- Main link of a robot that carries 7.5 kg, with a motor drive at each end.
- Datum: shoulder axis on the motor-side face; x rear, y to the elbow, z away from the motors.
- Reducers at (0, 0) and (0, 450): flange 190 x 22 mm, flush with the datum face; body 160 mm; sixteen M6 on 175 mm.
- Far side: a 15 mm thick stop ring, radii 81 to 107 mm, turns with the arm at the shoulder, where the fixed upright begins at z = 76. At the elbow, 35 mm stop blocks reach out to 112 mm radius, and the forearm begins at z = 96, round a 150 mm hub that begins at z = 76.
- Front edge: with the elbow folded hard onto its stop, to 39.5°, the wrist's cable housing comes to about x = -105, y = 103.
- Leads enter and leave at the rear edge, at y = 170 and 282, through 36 mm glands. Two 15 x 44 mm couplers stay inside.
- Hose ports are needed on the datum side.
- Bending: 1,800 Nm. Low mass matters.
- 50 a year.

Both reducers need accurate, parallel seats 450 mm apart, so the arm is milled from one 6061-T6 plate. It is 60 mm thick, which leaves 1 mm of running gap over the 15 and 35 mm stops. It is 200 mm wide, to surround the 190 mm flanges.

Each seat is 191 mm wide and 22 mm deep, with a 160 mm bore that centres the body. Between them, a 50 mm deep bay holds leads and couplers and takes out weight; a recess round it takes a cover with the hose ports. Between the seats, the weakest section passes through the lower gland hole. Its modulus is about 138,000 mm³, so 1,800 Nm gives 13 MPa.

On the far face, the shoulder ring gets nine M8 threads and two 10 mm dowel holes. The elbow blocks get more holes than they use, 18° apart, so the range can be moved by one step. One step on, the elbow folds to 30°, and the stops no longer keep the wrist off the arm: its axis is then 225 mm from the arm's, and its motor reaches back 160 mm, into the arm's 100 mm half width. Use that step only with controller limits that keep the two apart. The front edge has a notch above the shoulder, where the wrist's cable housing would otherwise come within about 5 mm.

The model, in FreeCAD:

```python
"""Upper arm."""

import math
import FreeCAD as App
import Part
from FreeCAD import Vector

PITCH = {3: 0.5, 4: 0.7, 5: 0.8, 6: 1.0, 8: 1.25, 10: 1.5, 12: 1.75}
CORE = {3: 2.5, 4: 3.3, 5: 4.2, 6: 5.0, 8: 6.8, 10: 8.5, 12: 10.2}
LEAD = 0.5  # lead-in chamfer
EDGE = 1.0  # chamfer of outside edges
BREAK = 0.5  # chamfer of the cut edges that a hand meets
TAP_RUN = 2  # pitches drilled beyond a thread


def ring(count, circle, start=0.0, centre=(0, 0)):
    """Points evenly spaced on a circle of that diameter."""
    return [polar(circle / 2, start + 360 * k / count, centre) for k in range(count)]


def polar(radius, angle, centre=(0, 0)):
    return (centre[0] + radius * math.cos(math.radians(angle)), centre[1] + radius * math.sin(math.radians(angle)))


LINK = 450  # shoulder to elbow
LEAN_RANGE = (-45, 60)
ELBOW_OPENING = (48, 203)  # degrees between upper arm and forearm; these stops keep the wrist off the upper arm at every lean, but not with the blocks one step on, at 30 to 185
OVERRUN = 1  # from the end of the shoulder's or elbow's range to its buffer
ZERO_D, ZERO_DEPTH = 6, 10  # reamed holes that a mastering pin brings in line across a joint
GLAND_HOLE = 36
GLAND_THREAD = 12
GLAND_SCREWS = ring(2, 54)
LOOM_CLIP_SCREW = 6
EARTH_THREAD = 13
RED_FLANGE_T = 22
RED_BODY_D = 160
CASE_HOLES = ring(16, 175, 11.25)
STOP_R = 91
STOP_DOWEL_D = 10
STOP_DOWEL_HOLE = 12
DOG_THREAD = 17
DOG_ANGLE = 180 - sum(LEAN_RANGE) / 2
DOG_SCREWS = [polar(STOP_R, DOG_ANGLE + 21 * k) for k in range(-4, 5)]  # M8
DOG_DOWELS = [polar(STOP_R, DOG_ANGLE + way * 101) for way in (1, -1)]
SHOULDER_ZERO = polar(STOP_R, -22.5)  # at lean 0
STOP_BLOCK_HALF = 34
STOP_PITCH = 18
STOP_THREAD = 15
FORE_STOP = 225
ARM_STOPS = [FORE_STOP + 90 - opening + way * (OVERRUN + 2 * STOP_BLOCK_HALF) for opening, way in zip(ELBOW_OPENING, (1, -1))]
ELBOW_ZERO = polar(STOP_R, 176)  # at an opening of 90
ARM_T = 60
ARM_R = 100
NOTCH, NOTCH_TOP, NOTCH_R, NOTCH_BLEND = (-60, 101), 176, 11, 60
CASE_SEAT_D, CASE_THREAD = 191, 15
COVER_R, COVER_T, COVER_PLAY = 87, 3, 0.5
COVER_Y = (197, 254)
TAIL_CLEAR, TAIL_R = 110, 10
COVER_SCREW_R, COVER_THREAD = 79, 11
COVER_HOLES = [polar(COVER_SCREW_R, a, (0, y)) for y, angles in zip(COVER_Y, ((180, 270, 0), (0, 90, 180))) for a in angles]
BAY_R, BAY_DEPTH = 71, 50
ARM_GLAND_Y, ARM_GLAND_Z = (170, 282), 28
BAY_MIDDLE = sum(ARM_GLAND_Y) / 2
BAY_CLIPS = [(16, BAY_MIDDLE), (-26, BAY_MIDDLE)]  # hold the couplers of the two wrist leads
BAY_EARTHS = [(54, BAY_MIDDLE + way * 11) for way in (-1, 1)]
LOOM_CLIP_AT = (42, 9)  # on the rear edge: along the arm, and across it

# directions of drilling
UP = Vector(0, 0, 1)
DOWN = Vector(0, 0, -1)
FORWARD = Vector(-1, 0, 0)


def spots(points, z):
    return [Vector(x, y, z) for x, y in points]


def lead_in(part, places, into, d, lead):
    return part.cut([Part.makeCone(d / 2 + lead, d / 2 - lead, 2 * lead, at, into) for at in places])


def hole(part, places, into, d, depth, lead=0.0):
    part = part.cut([Part.makeCylinder(d / 2, depth, at, into) for at in places])
    if lead:
        part = lead_in(part, places, into, d, lead)
    return part


def tapped(part, places, into, m, depth):
    part = hole(part, places, into, m, depth)
    return hole(part, places, into, CORE[m], depth + TAP_RUN * PITCH[m])


def tangent(point, radius, way):
    """Where a line from the point touches a circle about the origin."""
    return polar(radius, math.degrees(math.atan2(point[1], point[0]) + way * math.acos(radius / math.hypot(*point))))


def line(a, b):
    return Part.LineSegment(Vector(*a), Vector(*b)).toShape()


def arc(a, b, c):
    return Part.Arc(Vector(*a), Vector(*b), Vector(*c)).toShape()


def fillet_corner(part, point, radius):
    """Rounds the upright edge of the plate at that point."""
    middle = Vector(point[0], point[1], ARM_T / 2)
    return part.makeFillet(radius, [e for e in part.Edges if e.CenterOfMass.distanceToPoint(middle) < 0.01])


def gland_seat(part, place, thickness):
    part = hole(part, [place], FORWARD, GLAND_HOLE, thickness)
    return tapped(part, [place + Vector(0, x, y) for x, y in GLAND_SCREWS], FORWARD, 5, GLAND_THREAD)


def stop_holes(angle, steps=(-0.5, 0.5), centre=(0, 0)):
    return [polar(STOP_R, angle + k * STOP_PITCH, centre) for k in steps]


ARM_ENDS = [(0, 0), (0, LINK)]
ARM_CASE_HOLES = [(x, y + end) for _, end in ARM_ENDS for x, y in CASE_HOLES]
ARM_GLANDS = [Vector(ARM_R, y, ARM_GLAND_Z) for y in ARM_GLAND_Y]
LOOM_FACE = Vector(ARM_R, *LOOM_CLIP_AT)
ARM_STOP_HOLES, ARM_STOP_DOWELS = ([at for angle in ARM_STOPS for at in stop_holes(angle, steps, ARM_ENDS[1])] for steps in ((-0.5, 0.5, 1.5), (-1, 0, 1, 2)))
ARM_ZEROS = [SHOULDER_ZERO, (ELBOW_ZERO[0], LINK + ELBOW_ZERO[1])]


def upper_arm_plate():
    """x to the rear, y from shoulder to elbow. The notch is in the front edge, above the shoulder."""
    touch = tangent(NOTCH, ARM_R, 1)
    outline = Part.Wire([
        line((-ARM_R, LINK), (-ARM_R, NOTCH_TOP)),
        line((-ARM_R, NOTCH_TOP), NOTCH),
        line(NOTCH, touch),
        arc(touch, (0, -ARM_R), (ARM_R, 0)),
        line((ARM_R, 0), (ARM_R, LINK)),
        arc((ARM_R, LINK), (0, LINK + ARM_R), (-ARM_R, LINK)),
    ])
    plate = Part.Face(outline).extrude(Vector(0, 0, ARM_T))
    plate = fillet_corner(plate, NOTCH, NOTCH_R)
    return fillet_corner(plate, (-ARM_R, NOTCH_TOP), NOTCH_BLEND)


def cover_outline(play=0.0):
    """An oval with a tail that follows the shoulder reducer's flange."""
    radius, low = COVER_R + play, COVER_Y[0]
    tip = (COVER_R - TAIL_R, math.sqrt((TAIL_CLEAR + TAIL_R) ** 2 - (COVER_R - TAIL_R) ** 2))
    way = math.degrees(math.atan2(tip[1], tip[0]))
    clear = TAIL_CLEAR - play
    return Part.Wire([
        line((radius, tip[1]), (radius, COVER_Y[1])),
        arc((radius, COVER_Y[1]), (0, COVER_Y[1] + radius), (-radius, COVER_Y[1])),
        line((-radius, COVER_Y[1]), (-radius, low)),
        arc((-radius, low), polar(radius, 225, (0, low)), (0, low - radius)),
        arc((0, low - radius), polar(clear, (90 + way) / 2), polar(clear, way)),
        arc(polar(clear, way), (tip[0], tip[1] - TAIL_R - play), (radius, tip[1])),
    ])


def bay_outline():
    low, high = COVER_Y
    return Part.Wire([
        line((BAY_R, low), (BAY_R, high)),
        arc((BAY_R, high), (0, high + BAY_R), (-BAY_R, high)),
        line((-BAY_R, high), (-BAY_R, low)),
        arc((-BAY_R, low), (0, low - BAY_R), (BAY_R, low)),
    ])


arm = upper_arm_plate()
arm = arm.makeChamfer(EDGE, [e for e in arm.Edges if abs(e.CenterOfMass.z - ARM_T / 2) > ARM_T / 2 - 0.01])
arm = hole(arm, spots(ARM_ENDS, 0), UP, CASE_SEAT_D, RED_FLANGE_T, BREAK)
arm = hole(arm, spots(ARM_ENDS, RED_FLANGE_T), UP, RED_BODY_D, ARM_T, LEAD)
arm = lead_in(arm, spots(ARM_ENDS, ARM_T), DOWN, RED_BODY_D, BREAK)
arm = tapped(arm, spots(ARM_CASE_HOLES, RED_FLANGE_T), UP, 6, CASE_THREAD)

cover = cover_outline(COVER_PLAY)
arm = arm.cut(Part.Face(cover).extrude(Vector(0, 0, COVER_T)))
arm = arm.makeChamfer(BREAK, [e for e in arm.Edges if abs(e.CenterOfMass.z) < 0.01 and e.distToShape(cover)[0] < 0.01])
arm = arm.cut(Part.Face(bay_outline()).extrude(Vector(0, 0, BAY_DEPTH)))
arm = tapped(arm, spots(COVER_HOLES, COVER_T), UP, 5, COVER_THREAD)
arm = hole(arm, spots(BAY_CLIPS, BAY_DEPTH), UP, 5, ARM_T - BAY_DEPTH)
arm = hole(arm, spots(BAY_EARTHS, BAY_DEPTH), UP, 6, ARM_T - BAY_DEPTH)

arm = tapped(arm, spots(DOG_SCREWS, ARM_T), DOWN, 8, DOG_THREAD)
arm = tapped(arm, spots(ARM_STOP_HOLES, ARM_T), DOWN, 8, STOP_THREAD)
arm = hole(arm, spots(DOG_DOWELS, ARM_T), DOWN, STOP_DOWEL_D, STOP_DOWEL_HOLE)
arm = hole(arm, spots(ARM_STOP_DOWELS, ARM_T), DOWN, STOP_DOWEL_D, STOP_DOWEL_HOLE + 1)
arm = hole(arm, spots(ARM_ZEROS, ARM_T), DOWN, ZERO_D, ZERO_DEPTH)
for place in ARM_GLANDS:
    arm = gland_seat(arm, place, ARM_R / 2)
arm = tapped(arm, [LOOM_FACE], FORWARD, LOOM_CLIP_SCREW, EARTH_THREAD)

result = arm
Part.show(result)
```
